On an endoscope's connector, the hospital's suction tubing is pushed on here by hand before each session and pulled off after it.
- Outside: soft tubing with a 6 mm bore. It must hold without a clip.
- Housing: a printed plastic shell with a 4.1 mm hole; round it is a seat 7.5 mm across and 0.5 mm deep.
- Inside: a plastic suction tube, 2.4 mm outside, is bonded in, and the passage must not be narrower than this tube.
- The joint with the shell must be watertight, as the connector is washed under water.
- Body fluids pass through it, and it is cleaned with a brush.

25 a year.

It is a small round part that meets fluids and cleaning agents, so it is turned from stainless 303 in one piece, 20 mm long.

A 4 mm shank, 4 mm long, is bonded in the shell's hole. The 7 mm collar above it is 2 mm thick and rests on the seat, so it sets the height and spreads the side load when someone pulls at the tubing.

The tubing goes over a 5.6 mm tip that widens to a 7 mm barb over 8 mm. That stretches a 6 mm bore by about 17%. Behind the barb the stem drops straight back to 5.6 mm; this edge is left sharp, because it is what grips the tubing.

The bore is 2.5 mm from end to end. The inner tube is bonded into it, and a brush meets no step smaller than the tube.

CAD program (OpenSCAD, mm):

```openscad
// Suction nipple.

$fn = 96;

EDGE = 0.2;
SUCTION_TUBE = 2.4;

bore = SUCTION_TUBE + 0.1;
spigot = 4;
neck = 5.6;
collar = 7;

bottom = -4;
barb = 8;   // where the barb starts to taper
top = 16;
taper = atan2((collar - neck) / 2, top - barb);

// The half section; outer corners are broken by EDGE.
module section() {
    polygon([
        [bore / 2, bottom],
        [spigot / 2 - EDGE, bottom],
        [spigot / 2, bottom + EDGE],
        [spigot / 2, 0],
        [collar / 2 - EDGE, 0],
        [collar / 2, EDGE],
        [collar / 2, 2],
        [neck / 2, 2],
        [neck / 2, 7],
        [collar / 2, 7],
        [collar / 2, barb],
        [neck / 2 + EDGE * sin(taper), top - EDGE * cos(taper)],
        [neck / 2 - EDGE, top],
        [bore / 2, top],
    ]);
}

rotate_extrude() section();
```
